Every pleat end at the closed end of an oil filter has to be sealed and fixed to its steel cap. Heights are from the cap's outer face.

The cap is 73.4 mm inside, with its rim at 7 mm. Its floor lies at 0.8 mm, and rises between 58 and 54 mm diameter to a ledge at 1.2 mm. On the ledge stands a steel core, 50 mm outside, whose lowest holes begin at 8.5 mm and must stay open. Round it stands a pleated pack, 73 mm across, of porous web 0.7 mm thick with a section of about 1,170 mm². Its ends are also at 1.2 mm. Along one side an epoxy seam joins the pack's two end flanks; it runs from the core out to 36 mm from the axis, and ends at 1.2 mm too.

- No oil may pass under or round the pleat ends at 10.3 bar.
- The core's end thrust goes into the cap directly, not through this part.
- Mineral oil, -10 to +100 °C.
- No separate mould; dosing by hand must tolerate some excess.

Two-part epoxy is dosed into the cap, which serves as the mould, and the pack is stood in it to cure. The liquid runs between the pleats and wets the porous webs, which a gasket or a crimped edge could not do.

I set the level at 5.5 mm, so the pleat ends are buried 4.3 mm deep. The surface stays 1.5 mm below the rim and 3 mm below the core's first holes. Between core and skirt, less the web, about 1,100 mm² is open. The dose is therefore about 5.4 ml plus what the webs soak up, and 1.6 ml more fits before it spills.

Where the cap's floor drops away from the ledge, 0.4 mm of epoxy lies under the pleats and seals their cut ends from below. The core's end stays on metal, so the bed seals and locates but does not carry the thrust.

The part in CadQuery (millimetres):

```python
"""Lower potting."""

from math import atan2, cos, degrees, hypot, pi, radians, sin, sqrt
import cadquery as cq

CAP_D = 75
CAP_T = 0.8
CORNER_R = 0.8  # inside every drawn corner
SKIRT = 7
LEDGE_D, RAMP = 54, 2  # the blind cap's seat for core and pleat roots, and its fall to the trough
BOND = 0.4  # epoxy under the pleat ends
PACK_Z = CAP_T + BOND
POT_LEVEL = SKIRT - 1.5  # from each cap's outer face
CORE_D, CORE_T = 50, 1.2  # bears the collapse rating
CORE_MID_R = (CORE_D - CORE_T) / 2
PLIES = [
    ("304 wire cloth, annealed, plain weave, 80 mesh, wire 0.08, aperture 0.24, 56% open, 250 g/m2", 0.16),
    ("polyester spunbond scrim, 15 g/m2", 0.04),
    ("glass microfibre paper, graded, resin-bound, beta 1000 at 10 micron(c) to ISO 16889, 75 g/m2", 0.3),
    ("polyester spunbond scrim, 15 g/m2", 0.04),
    ("304 wire cloth, annealed, plain weave, 100 mesh, wire 0.08, aperture 0.17, 47% open, 315 g/m2", 0.16),
]
PACK_T = sum(thickness for _, thickness in PLIES)
PACK_D = 73
PLEATS = 72
FOLD_R = PACK_T / 2  # inside each fold
ROOT_R = CORE_D / 2 - 0.05  # wrapped tight: the inner cloth presses on the core
EDGE_R, SEAM_R = 35, 36  # the webs' cut edges and the top of the resin over them
HALF_PITCH = 180 / PLEATS


def turned(x, y, angle):
    """The point (x, y) turned about the origin by an angle in degrees."""
    c, s = cos(radians(angle)), sin(radians(angle))
    return x * c - y * s, x * s + y * c


ROOT_CENTRE = turned(ROOT_R + PACK_T + FOLD_R, 0, -HALF_PITCH)
TIP_CENTRE = (PACK_D / 2 - PACK_T - FOLD_R, 0)
SPAN = (TIP_CENTRE[0] - ROOT_CENTRE[0], TIP_CENTRE[1] - ROOT_CENTRE[1])
LEG = sqrt(hypot(*SPAN) ** 2 - (PACK_T + 2 * FOLD_R) ** 2)
LEG_ANGLE = degrees(atan2(SPAN[1], SPAN[0]) - atan2(PACK_T + 2 * FOLD_R, LEG))


def leg_point(depth, along):
    """A point on the first leg, at a depth from the clean face and a distance from its root fold."""
    x, y = turned(along, FOLD_R + PACK_T - depth, LEG_ANGLE)
    return ROOT_CENTRE[0] + x, ROOT_CENTRE[1] + y


def star(depth):
    """The outline of the pleated surface at a depth from the clean face."""
    x0, y0 = leg_point(depth, 0)
    x1, y1 = leg_point(depth, LEG)
    tip_r = PACK_D / 2 - PACK_T + depth
    root_r = ROOT_R + depth
    outline = cq.Workplane("XY", origin=(0, 0, PACK_Z)).moveTo(x0, y0)
    for i in range(PLEATS):
        angle = 2 * HALF_PITCH * i
        outline = (
            outline.lineTo(*turned(x1, y1, angle))
            .threePointArc(turned(tip_r, 0, angle), turned(x1, -y1, angle))
            .lineTo(*turned(x0, -y0, angle))
            .threePointArc(turned(root_r, 0, angle + HALF_PITCH), turned(x0, y0, angle + 2 * HALF_PITCH))
        )
    return outline.close().val()


def pleat_pack():
    """The pleated webs curled into a tube; along +x their two end flanks lie face to face, edges outward."""
    tube = (
        cq.Workplane("XY", origin=(0, 0, PACK_Z))
        .add(star(PACK_T))
        .add(star(0))
        .toPending()
        .extrude(SKIRT)
    )
    opening = cq.Workplane("XY", origin=(EDGE_R, 0, PACK_Z)).box(
        PACK_D / 2, 2 * pi * EDGE_R / PLEATS, SKIRT, centered=(False, True, False)
    )
    return tube.cut(opening)


def seam():
    """The bond line between the end flanks, from the core's plain margin out to the bead over their edges."""
    flank = FOLD_R + PACK_T / 2
    bead = FOLD_R + PACK_T
    return (
        cq.Workplane("XY", origin=(0, 0, PACK_Z))
        .polyline([
            (CORE_MID_R, ROOT_CENTRE[1]), (ROOT_CENTRE[0], -flank), (EDGE_R, -flank),
            (EDGE_R, -bead), (SEAM_R, -bead), (SEAM_R, bead), (EDGE_R, bead),
            (EDGE_R, flank), (ROOT_CENTRE[0], flank), (CORE_MID_R, -ROOT_CENTRE[1]),
        ])
        .close()
        .extrude(SKIRT)
    )


seat_r = LEDGE_D / 2
ramp = RAMP

skirt_r = CAP_D / 2 - CAP_T
bed = (
    cq.Workplane("XZ")
    .moveTo(CORE_D / 2, PACK_Z)
    .lineTo(seat_r, PACK_Z)
    .lineTo(seat_r + ramp, CAP_T)
    .lineTo(skirt_r - CORNER_R, CAP_T)
    .tangentArcPoint((skirt_r, CAP_T + CORNER_R), relative=False)
    .lineTo(skirt_r, POT_LEVEL)
    .lineTo(CORE_D / 2, POT_LEVEL)
    .close()
    .revolve(360, (0, 0, 0), (0, 1, 0))
)

result = bed.cut(pleat_pack()).cut(seam())
```
